- Carries drive from a motor pinion to a robot's main reducer, round a fixed Ø55 cable tube.
- Heights count from the lower bearing's outer end, on the common axis.
- Two bearings 65 × 85 × 10 mm, at 0 to 10 and 63.5 to 73.5. The lower one is already inside the reducer, behind the crank gears. The upper one's outer ring slides into its housing.
- Reducer: three crank gears, module 1.25, 40 teeth, tip Ø52.5, on a 60 mm radius, at 11 to 20.
- Pinion: module 2, 24 teeth, 96 mm from the axis, at 41 to 62.5.
- Pinion torque 4.8 N m, 14.4 at peak, at up to 2,900 rpm. Grease lubricated.
- Axial float of 0.5 mm must not spoil either mesh.
- 200 a year.

The centre distances fix the teeth: 72 at module 2 for the pinion, 56 at module 1.25 for the cranks. Both gears are cut on one piece, so no joint carries torque between them. A Ø58 bore clears the tube by 1.5 mm all round.

It is turned from 16MnCr5, the wheel is hobbed and the small gear shaped, then it is case hardened and ground on the journals. The neck between the gears is Ø66, just below the small gear's root of Ø66.9, and 19 mm long. A usual Ø50 hob would need over 25 mm there to run out before the Ø148 wheel; a shaper cutter needs only about 5 mm.

The journals differ. The crank gears leave an opening of 2 × 60 − 52.5 = 67.5 mm, so no press tool can reach the Ø85 lower bearing. That journal is Ø64.985 and slides in. The upper one is Ø65.015 and is pressed on at the bench.

The small gear is 12.5 mm wide and the wheel 18 mm, so both meshes stay covered through the float.

The model, in build123d:

```python
"""Centre gear. Turns round the cable tube: the J1 pinion drives its wheel, its sun drives the reducer's cranks.

The lower bearing's outer end, from which the brief counts its heights, is at z = 142.5; they rise with z.
"""

import math
from collections import namedtuple
from build123d import *

LEAD_IN = 0.5
SPIGOT_PLAY = 0.03
PRESS = 0.015
BACKLASH = 0.1
END_FLOAT = 0.5  # beside the lower bearing, for the sum of the lengths
Round = namedtuple("Round", "start outside inside grooves recesses nose", defaults=((), (), None))  # steps (diameter, to); grooves outside and recesses inside (diameter, from, to); a cone at the end (diameter, length)


def top(z, x=0, y=0):
    return Plane((x, y, z), (1, 0, 0), (0, 0, 1))


def polar(r, angle):
    return r * math.cos(math.radians(angle)), r * math.sin(math.radians(angle))


def journal_of(bearing):
    return bearing.bore + PRESS


def tip_diameter(gear):
    return gear.module * (gear.teeth + 2 + 2 * gear.shift)


Gear = namedtuple("Gear", "module teeth shift", defaults=(0,))
Cycloid = namedtuple("Cycloid", "flange flange_height body back output output_face case_circle case_screw case_count out_circle out_screw pins sun planet grams")
SUN_GEAR = Gear(1.25, 56)
J1_REDUCER = Cycloid(222, 22, 182, -12, 156, 71, 204, 8, 12, 126, 10, 52, SUN_GEAR, Gear(1.25, 40), 14600)
Race = namedtuple("Race", "bore outside width")
J1_BEARING = Race(65, 85, 10)
RIM_UNDER = 140
CENTRE_WHEEL = Gear(2, 72)
WHEEL_SPAN = (184, 202)
UPPER_BEARING_Z = 206
SUN_SPAN, CENTRE_GEAR_BORE, CENTRE_GEAR_NECK, CENTRE_SHOULDER = (RIM_UNDER - J1_REDUCER.back + END_FLOAT, 165), 58, 66, 70
LOWER_BEARING_Z = SUN_SPAN[0] - J1_BEARING.width
LOWER_JOURNAL, UPPER_JOURNAL = J1_BEARING.bore - SPIGOT_PLAY / 2, journal_of(J1_BEARING)
CENTRE_GEAR = Round(LOWER_BEARING_Z, [(LOWER_JOURNAL, SUN_SPAN[0]), (tip_diameter(SUN_GEAR), SUN_SPAN[1]), (CENTRE_GEAR_NECK, WHEEL_SPAN[0]), (tip_diameter(CENTRE_WHEEL), WHEEL_SPAN[1]),
                                      (CENTRE_SHOULDER, UPPER_BEARING_Z), (UPPER_JOURNAL, UPPER_BEARING_Z + J1_BEARING.width)], [(CENTRE_GEAR_BORE, UPPER_BEARING_Z + J1_BEARING.width)])


def outline(*points):
    """A face through corners (x, y) or (x, y, radius)."""
    spots, ends = [Vector(p[0], p[1]) for p in points], []
    for k, point in enumerate(points):
        at = spots[k]
        back, on = (spots[k - 1] - at).normalized(), (spots[(k + 1) % len(spots)] - at).normalized()
        r, half = point[2] if len(point) > 2 else 0, math.radians(back.get_angle(on)) / 2
        crown = at + (back + on).normalized() * (r / math.sin(half) - r) if r else None
        ends.append((at + back * (r / math.tan(half)), crown, at + on * (r / math.tan(half))))
    edges = []
    for (start, crown, end), (following, _, _) in zip(ends, ends[1:] + ends[:1]):
        if crown is not None:
            edges.append(Edge.make_three_point_arc(start, crown, end))
        if (following - end).length > 1e-6:
            edges.append(Edge.make_line(end, following))
    face = Face(Wire(edges))
    return face if face.normal_at().Z > 0 else outline(*points[::-1])


def disc(d, x=0, y=0):
    return Face(Wire.make_circle(d / 2, top(0, x, y)))


def raised(face, sketch, height, draft=0, mode=Mode.ADD):
    """Extrudes a sketch from a face, narrowing by the draft; into the face if the height is below 0."""
    placed = face.location * sketch
    return extrude([each if height > 0 else -each for each in placed.faces()], abs(height), taper=draft, mode=mode)


def turned(face, profile, mode=Mode.ADD):
    """Revolves corners (radius, height) or (radius, height, corner radius) about the face's normal."""
    section = face.location * Plane.XZ.location * outline(*profile)
    return revolve(section, Axis(face.origin, face.z_dir), mode=mode)


def stepped(start, steps, way, nose=None):
    """The corners of an outside (way 1) or a bore (way -1), with every edge that stands proud chamfered."""
    points = []
    for k, (d, end) in enumerate(steps):
        before, after = (way * (d - steps[i][0]) > 0 if 0 <= i < len(steps) else True for i in (k - 1, k + 1))
        r, edge = d / 2, d / 2 - way * LEAD_IN
        points += [(edge, start), (r, start + LEAD_IN)] if before and d else [(r, start)]
        points += [(r, end - LEAD_IN), (edge, end)] if after and d else [(r, end)]
        start = end
    return points[:-2] + [(r, end - nose[1]), (nose[0] / 2, end)] if nose else points


def lathed(piece):
    turned(top(0), stepped(piece.start, piece.outside, 1, piece.nose) + stepped(piece.start, piece.inside, -1)[::-1])
    for d, z0, z1 in piece.grooves:
        sleeve(d, 2 * d, z0, z1, Mode.SUBTRACT)
    for d, z0, z1 in piece.recesses:
        sleeve(0, d, z0, z1, Mode.SUBTRACT)


def toothed(gear, beyond=0):
    """Involute teeth of 20 degrees, the first on +x."""
    m, z, pressure = gear.module, gear.teeth, math.radians(20)
    base, tip, root = m * z / 2 * math.cos(pressure), tip_diameter(gear) / 2 + beyond, m * (z / 2 - 1.25 + gear.shift)
    at_base = (math.pi / 2 + 2 * gear.shift * math.tan(pressure) - BACKLASH / m) / z + math.tan(pressure) - pressure

    def half(r):
        roll = math.acos(min(base / r, 1))
        return math.degrees(at_base - math.tan(roll) + roll)

    start = max(base, root)
    radii, edges = (start, (start + tip) / 2, tip), []
    for k in range(z):
        mid, step = 360 * k / z, 360 / z
        edges += [Edge.make_line(polar(root, mid - half(start)), polar(start, mid - half(start)))] if start > root else []
        edges.append(Edge.make_three_point_arc(*(polar(r, mid - half(r)) for r in radii)))
        edges.append(Edge.make_three_point_arc(polar(tip, mid - half(tip)), polar(tip, mid), polar(tip, mid + half(tip))))
        edges.append(Edge.make_three_point_arc(*(polar(r, mid + half(r)) for r in radii[::-1])))
        edges += [Edge.make_line(polar(start, mid + half(start)), polar(root, mid + half(start)))] if start > root else []
        edges.append(Edge.make_line(polar(root, mid + half(start)), polar(root, mid + step - half(start))))
    return Face(Wire(edges))


def hobbed(gear, span):
    raised(top(span[0]), disc(tip_diameter(gear) + 2) - toothed(gear, 0.05), span[1] - span[0], mode=Mode.SUBTRACT)


def sleeve(bore, outside, z0, z1, mode=Mode.ADD):
    return turned(top(0), [(bore / 2, z0), (outside / 2, z0), (outside / 2, z1), (bore / 2, z1)], mode)


with BuildPart() as gear:
    lathed(CENTRE_GEAR)
    hobbed(SUN_GEAR, SUN_SPAN)
    hobbed(CENTRE_WHEEL, WHEEL_SPAN)

result = gear.part
```
